Background: the door of a laboratory oven needs a hot inner face that covers its insulation. Positions are from the middle of the oven's opening and from the door frame's inner face.

Requirements:
- Enters an opening of 305 x 280 mm, with room to grow and to swing in.
- Is held by four shoulder screws, 4 mm across, at 134.5 mm left and right and at 122 mm above and below the middle. The undersides of their heads are 20 mm from the frame.
- Encloses the edge of an insulation board that fills it.
- Must not touch the frame, which is to stay cooler.
- Sees 425 °C while the frame stays far colder, and must not buckle.
- One per oven, 1,000 a year.

A shallow tray of 0.8 mm stainless 304 stands the heat and stores little of it. It measures 293 x 268 mm, which leaves 6 mm all round in the opening. Four flanges, 16 mm high, stiffen it and wrap the insulation. They stop 3.8 mm short of the door frame, so no metal edge carries heat across. They also end short of the corners, so the tray folds from one laser-cut blank.

The outer screws sit 134.5 mm from the middle, where the sheet grows 134.5 x 17e-6 x 400 = 0.9 mm. Round holes would make it buckle. Each screw therefore has a slot of 7.4 x 4.4 mm that points at the middle and gives 1.7 mm each way. The four slots together keep the tray centred at any temperature. Under the heads it has 0.2 mm of play, so it can slide.

The part in build123d (millimetres):

```python
"""Door liner. The door's hot face. It floats on four shoulder screws, in slots that point at its middle.

x runs to the right, y back into the oven, z up. The middle of the oven's opening lies at x = 216, z = 232, and the door frame's inner face at y = 44."""

import math
from build123d import *

def rect(u, v, r=0):
    """Outline of a rectangle over two spans; r is one radius, or one for each corner from the low left, anticlockwise."""
    return [(a, b, c) for (a, b), c in zip(((u[0], v[0]), (u[1], v[0]), (u[1], v[1]), (u[0], v[1])), r if isinstance(r, tuple) else (r,) * 4)]


def about(middle, width):
    return (middle - width / 2, middle + width / 2)


def within(span, margin):
    return (span[0] + margin, span[1] - margin)


def sign(way):
    return -1 if way[0] == "-" else 1


def grid(us, vs):
    return [(u, v) for u in us for v in vs]


LINER_T = 0.8
OVEN_AXIS = (216, 232)
CAVITY_X = about(OVEN_AXIS[0], 305)
CAVITY_Z = about(OVEN_AXIS[1], 280)
DOOR_BACK = 44
DOOR_LINER_X, DOOR_LINER_Z, DOOR_LINER_SHOULDER = within(CAVITY_X, 6), within(CAVITY_Z, 6), 20
DOOR_LINER_BACK = DOOR_BACK + DOOR_LINER_SHOULDER - 0.2
DOOR_LINER_POSTS = grid(within(CAVITY_X, 18), [OVEN_AXIS[1]]) + grid([OVEN_AXIS[0]], within(CAVITY_Z, 18))
CUT = Mode.SUBTRACT


def spot(axis, u, v, w):
    return Vector({"X": (w, u, v), "Y": (u, w, v), "Z": (u, v, w)}[axis[-1]])


def toward(way):
    return spot(way, 0, 0, sign(way))


def place(at, way="+Z", x=None):
    """A place whose z points along way, and whose x along x."""
    return Location(Plane(at, x_dir=toward(x or ("+Y" if way[-1] == "X" else "+X")), z_dir=toward(way)))


def contour(axis, outline, w):
    """The outline as a wire at height w, with its corners rounded."""
    points, radii = [spot(axis, *c[:2], w) for c in outline], [c[2] if len(c) > 2 else 0 for c in outline]
    if len(points) == 4 and all(abs((points[k] - points[k - 1]).length - 2 * radii[k]) < 1e-6 for k in range(4)):
        return Wire.make_circle(radii[0], Plane(place((points[0] + points[2]) / 2, axis[-1])))
    corners = []
    for before, p, after, r in zip([points[-1], *points], points, [*points[1:], points[0]], radii):
        a, b = (before - p).normalized(), (after - p).normalized()
        half = math.acos(max(-1, min(1, a.dot(b)))) / 2
        corners.append((p + a * (r / math.tan(half)), p + (a + b).normalized() * (r / math.sin(half) - r), p + b * (r / math.tan(half))) if r else (p, None, p))
    edges = []
    for (start, middle, end), (following, _, _) in zip(corners, [*corners[1:], corners[0]]):
        edges += [Edge.make_three_point_arc(start, middle, end)] if middle is not None else []
        edges += [Edge.make_line(end, following)] if (following - end).length > 1e-6 else []
    return Wire(edges)


def prism(axis, outline, span, mode=Mode.ADD):
    extrude(Face(contour(axis, outline, min(span))), amount=abs(span[1] - span[0]), dir=spot(axis, 0, 0, 1), mode=mode)


def prisms(axis, outlines, span, mode=CUT):
    extrude([Face(contour(axis, o, min(span))) for o in outlines], amount=abs(span[1] - span[0]), dir=spot(axis, 0, 0, 1), mode=mode)


def pan(way, face, u, v, t, u0=0, u1=0, v0=0, v1=0):
    """A sheet whose outer face lies at face, with flanges that point along way, bent at an inner radius of t.
    u0, u1, v0, v1: the flange on that edge, as its height or as (height, from, to)."""
    s, names = sign(way), [a for a in "XYZ" if a != way[-1]]
    flat = [(u[0] + 2 * t * bool(u0), u[1] - 2 * t * bool(u1)), (v[0] + 2 * t * bool(v0), v[1] - 2 * t * bool(v1))]
    prism(way, rect(*flat), (face, face + s * t))
    for k, edge, out, flange in ((0, u[0], -1, u0), (0, u[1], 1, u1), (1, v[0], -1, v0), (1, v[1], 1, v1)):
        if flange:
            height, *span = flange if isinstance(flange, tuple) else (flange, *flat[1 - k])
            section = [(edge - out * a, face + s * b, r) for a, b, r in ((2 * t, 0, 0), (0, 0, 2 * t), (0, height, 0), (t, height, 0), (t, t, t), (2 * t, t, 0))]
            prism(names[1 - k], section if names[k] < way[-1] else [(b, a, r) for a, b, r in section], span)


def growth_slots(posts, span):
    """Slots for shoulder screws, which point at the oven's axis."""
    prisms("Y", [rect(about(x, 4.4 + 3 * (x != OVEN_AXIS[0])), about(z, 4.4 + 3 * (z != OVEN_AXIS[1])), 2.2) for x, z in posts], span)


with BuildPart() as liner:
    pan("-Y", DOOR_LINER_BACK, DOOR_LINER_X, DOOR_LINER_Z, LINER_T, *[16] * 4)
    growth_slots(DOOR_LINER_POSTS, about(DOOR_LINER_BACK, 2))

result = liner.part
```
